This sheet is stacked 49.35 mm long to make the rotor core of a servo motor, which turns at up to 6000 rpm and passes 14.7 Nm to its shaft. The shaft is 26 mm across, with two opposite keys 4 mm wide that reach 14.5 mm from the axis. Outside, the core carries three equal rows of eight flat-backed magnets, 14 mm wide, with their backs 18 mm from the axis, and each row must stand 5 degrees round from the last to smooth the torque; some 2.8 million sheets are wanted a year.

Three rows at three angles could mean three different sheets and three tools. I put the angles into the keyways instead. The sheet has three pairs of them, at 0, 50 and 130 degrees. Since the poles repeat every 45 degrees, the last two pairs are 5 degrees off the pole pattern, one each way. Each row of 47 sheets goes onto the same two keys by a different pair, and one progressive die makes them all.

The outside has eight flats. Nibs 0.6 mm high at their ends leave 14.1 mm between them, so each magnet is located while its adhesive cures.

The bore is 25.97 mm, a press fit on the shaft. Keyways are 4.03 mm wide and reach 14.8 mm, clear of the key's top. That still leaves about 3.1 mm of steel under a flat for the magnets' flux. Corners have a 0.2 mm radius, which spares the punches. M270-35A in 0.35 mm keeps losses low.

The part in CadQuery (millimetres):

```python
"""Rotor lamination."""

from math import cos, radians, sin
import cadquery as cq

PUNCH_R = 0.2
SHEET_T = 0.35
POLES = 8
SKEW = 5
KEYWAY_ANGLES = (135 - SKEW, 0, 45 + SKEW)  # each row takes the keys in another of the sheet's pairs of keyways
CORE_FLAT = 18
NIB_H = 0.6
MAGNET_W = 14
MAGNET_PLAY = 0.05
CORE_SEAT_D = 26
CORE_BORE = CORE_SEAT_D - 0.03  # press fit; the keys clock the rows
ROTOR_KEY = (4, 4, 45, 2.5)  # DIN 6885 A: width, height, length, depth in the shaft
CORE_KEYWAY = 14.8
CORE_KEYWAY_W = ROTOR_KEY[0] + 0.03


def turned(point, angle):
    """A point turned about the axis."""
    x, y, a = *point, radians(angle)
    return x * cos(a) - y * sin(a), x * sin(a) + y * cos(a)


POLE_ANGLES = [360 / POLES * k for k in range(POLES)]
CORE_KEYWAYS = [a + half for a in KEYWAY_ANGLES for half in (0, 180)]


def rotor_outline():
    """Eight flats for the magnets, with a nib at each corner."""
    half = MAGNET_W / 2 + MAGNET_PLAY
    pole = [(CORE_FLAT + NIB_H, -half), (CORE_FLAT, -half), (CORE_FLAT, half), (CORE_FLAT + NIB_H, half)]
    return [turned(p, a) for a in POLE_ANGLES for p in pole]


sheet = (
    cq.Workplane("XY")
    .polyline(rotor_outline())
    .close()
    .extrude(SHEET_T)
    .edges("|Z")
    .fillet(PUNCH_R)
    .faces(">Z")
    .workplane()
    .hole(CORE_BORE)
)

keyway_start = CORE_SEAT_D / 2 - 2
keyway = (
    cq.Workplane("XY")
    .box(CORE_KEYWAY - keyway_start, CORE_KEYWAY_W, SHEET_T, centered=(False, True, False))
    .edges("|Z")
    .fillet(PUNCH_R)
    .translate((keyway_start, 0, 0))
)
for a in CORE_KEYWAYS:
    sheet = sheet.cut(keyway.rotate((0, 0, 0), (0, 0, 1), a))

result = sheet
```
